Behind the front ball bearing of a servo motor, a cap has to hold the outer ring against its shoulder in an aluminium hub. Measured rearward from the ring's back face, the hub's 80 mm bore ends at 1 mm, the tips of eight M5 screws on a 90 mm circle reach 9 mm, and the winding starts at 34 mm; the ring's face is free from 68 to 78 mm across, a 45 mm shaft turns through the middle at 1200 rpm, and the hub's back face is 104 mm across. Two M4 threads in the hub, on the same circle at 22.5 and 202.5 degrees from one M5 screw, are there to hold cap and bearing during fitting; the running load is a 120 N spring force that pushes the bearing forward, and the yearly need is 1,000.

The screws must pull on the bearing ring and never on the hub. A spigot 79.9 mm across and 2 mm high therefore enters the bore by 1 mm and leaves a 1 mm gap between the cap's rim and the hub.

The cap is also the nut for eight M5 screws. Free-cutting steel holds these threads in a 9 mm thick disc, of which the screws use 7 mm, and it turns and taps easily. Spigot, rim and bores are turned in one chucking.

The disc is 104 mm across, like the hub's back face. A relief 68 mm across and 4 mm deep keeps it off the bearing's seal and inner ring. The 46 mm hole clears the shaft by 0.5 mm all round. Two 4.5 mm holes pass the fitting screws.

The part in build123d (millimetres):

```python
"""Inner bearing cap. From the face that clamps the outer ring"""

import math
from build123d import *

EDGE = 0.5  # chamfers on the disc's rim
FRONT_BEARING = (35, 80, 21)
CAP_SCREWS = 8
CAP_SCREW_R = 45
INNER_CAP_D = 104
INNER_CAP_T = 9
INNER_CAP_SPIGOT = 2
INNER_CAP_HOLE = 46
INNER_CAP_RELIEF_D = 68
INNER_CAP_SCREWS = (22.5, 202.5)  # two screws from the rear keep the cap and the bearing in the hub during fitting
CLEAR = {2.5: 2.7, 4: 4.5, 5: 5.5}


def polar(r, angle):
    return r * math.cos(math.radians(angle)), r * math.sin(math.radians(angle))


def outline(points, plane=Plane.XY):
    """A closed figure through points (u, v); a third number rounds that corner."""
    corners = [p[:2] for p in points]
    if sum(a[0] * b[1] - b[0] * a[1] for a, b in zip(corners, corners[1:] + corners[:1])) < 0:
        corners.reverse()
    with BuildSketch(plane) as figure:
        Polygon(*corners, align=None)
        for u, v, radius in (p for p in points if len(p) == 3):
            fillet(figure.vertices().sort_by_distance((u, v, 0))[0], radius)
    return figure.sketch


def section(points):
    """The half section of a round piece, through points (radius, z)."""
    return outline(points, Plane.XZ)


pilot, rim, end = FRONT_BEARING[1] / 2 - 0.05, INNER_CAP_D / 2, INNER_CAP_SPIGOT + INNER_CAP_T
with BuildPart() as cap:
    revolve(section([(INNER_CAP_RELIEF_D / 2, 0), (pilot - 0.3, 0), (pilot, 0.3), (pilot, INNER_CAP_SPIGOT), (rim - EDGE, INNER_CAP_SPIGOT), (rim, INNER_CAP_SPIGOT + EDGE), (rim, end - EDGE),
                     (rim - EDGE, end), (INNER_CAP_HOLE / 2, end), (INNER_CAP_HOLE / 2, 4), (INNER_CAP_RELIEF_D / 2, 4)]), Axis.Z)
    with PolarLocations(CAP_SCREW_R, CAP_SCREWS):
        Hole(5 / 2)
    with Locations(*(polar(CAP_SCREW_R, a) for a in INNER_CAP_SCREWS)):
        Hole(CLEAR[4] / 2)

result = cap.part
```
